A control cabinet 500 mm wide and weighing 40 kg hangs under a travelling overhead frame by this part, of which 60 are made a year. The frame offers the lower edges of two 8 mm plates, centred 44 mm either side of the middle and ending 162 mm ahead of the cabinet's back; the cabinet's top lies 16 mm below those edges, and each of its side walls has M8 threads 81 mm below them, 82 and 150 mm ahead of its back. Two cable clips with M5 screws also sit on top, 90 mm left and 130 mm right of the middle and 160 mm ahead of the back, and welding may leave the width between the fixings up to 1.5 mm too small or 1 mm too large on either side.

A strap over the top with a leg down each side reaches both pairs of threads, and it is one laser-cut blank with two bends. I use 8 mm S235, 112 mm wide. Each half of the top carries 196 N some 208 mm beyond the frame plate: 41 N m on 1,195 mm³, or 34 MPa, and a sag of about 0.6 mm.

The bends have an inner radius of 12 mm. The legs stand 504 mm apart inside, 2 mm clear of the cabinet on each side, so a welded frame that is slightly narrow still accepts it; shims fill what is left. The top clears the cabinet by 8 mm.

The clips' M5 threads go straight into the 8 mm plate, so no nuts are needed above the cabinet.

The part in FreeCAD (millimetres):

```python
"""Yoke, as it hangs: x runs to the right from the middle, the cabinet's back is at y = -290 with its front toward -y, and the frame plates' lower edges are at z = -294."""

import math

import FreeCAD as App
import Part
from FreeCAD import Vector

CLEAR = {3: 3.4, 4: 4.5, 5: 5.5, 6: 6.6, 8: 9, 10: 11, 12: 13, 16: 16.5, 20: 21}
SHIM_T = 2  # a welded fork is this much wider, on each side, than what goes into it; a slotted shim, picked from 0.5 to 3, fills the gap
YOKE_T, YOKE_R, YOKE_Y, YOKE_Z, YOKE_BOLT_Y, YOKE_BOLT_Z = 8, 12, (-462, -350), (-400, -294), (-440, -372), -375
LOOP_CLIP_X = (-90, 130)
LOOP_SCREW_Y = -450
CAB = 500
X, Y, Z = Vector(1, 0, 0), Vector(0, 1, 0), Vector(0, 0, 1)


def both(half):
    return (-half, half)


def channel(u, top, low, thick, radius, y):
    """The section of a strap whose two legs are bent down."""
    outer = radius + thick
    left, right, mid = u[0] + outer, u[1] - outer, top - outer

    def line(x1, z1, x2, z2):
        return Part.LineSegment(Vector(x1, y, z1), Vector(x2, y, z2)).toShape()

    def bend(x, side, r):
        d = r * math.sqrt(0.5)
        return Part.Arc(Vector(x + side * r, y, mid), Vector(x + side * d, y, mid + d), Vector(x, y, mid + r)).toShape()

    edges = [
        line(u[0], low, u[0], mid),
        bend(left, -1, outer),
        line(left, top, right, top),
        bend(right, 1, outer),
        line(u[1], mid, u[1], low),
        line(u[1], low, u[1] - thick, low),
        line(u[1] - thick, low, u[1] - thick, mid),
        bend(right, 1, radius),
        line(right, top - thick, left, top - thick),
        bend(left, -1, radius),
        line(u[0] + thick, mid, u[0] + thick, low),
        line(u[0] + thick, low, u[0], low),
    ]
    return Part.Face(Part.Wire(edges))


section = channel(both(CAB / 2 + SHIM_T + YOKE_T), YOKE_Z[1], YOKE_Z[0], YOKE_T, YOKE_R, YOKE_Y[0])
yoke = section.extrude(Y * (YOKE_Y[1] - YOKE_Y[0]))

for y in YOKE_BOLT_Y:
    yoke = yoke.cut(Part.makeCylinder(CLEAR[8] / 2, 2 * CAB, Vector(-CAB, y, YOKE_BOLT_Z), X))

# Tapped M5 holes, through the top of the strap
for x in LOOP_CLIP_X:
    yoke = yoke.cut(Part.makeCylinder(5 / 2, YOKE_T, Vector(x, LOOP_SCREW_Y, YOKE_Z[1]), -Z))

result = yoke
Part.show(result)
```
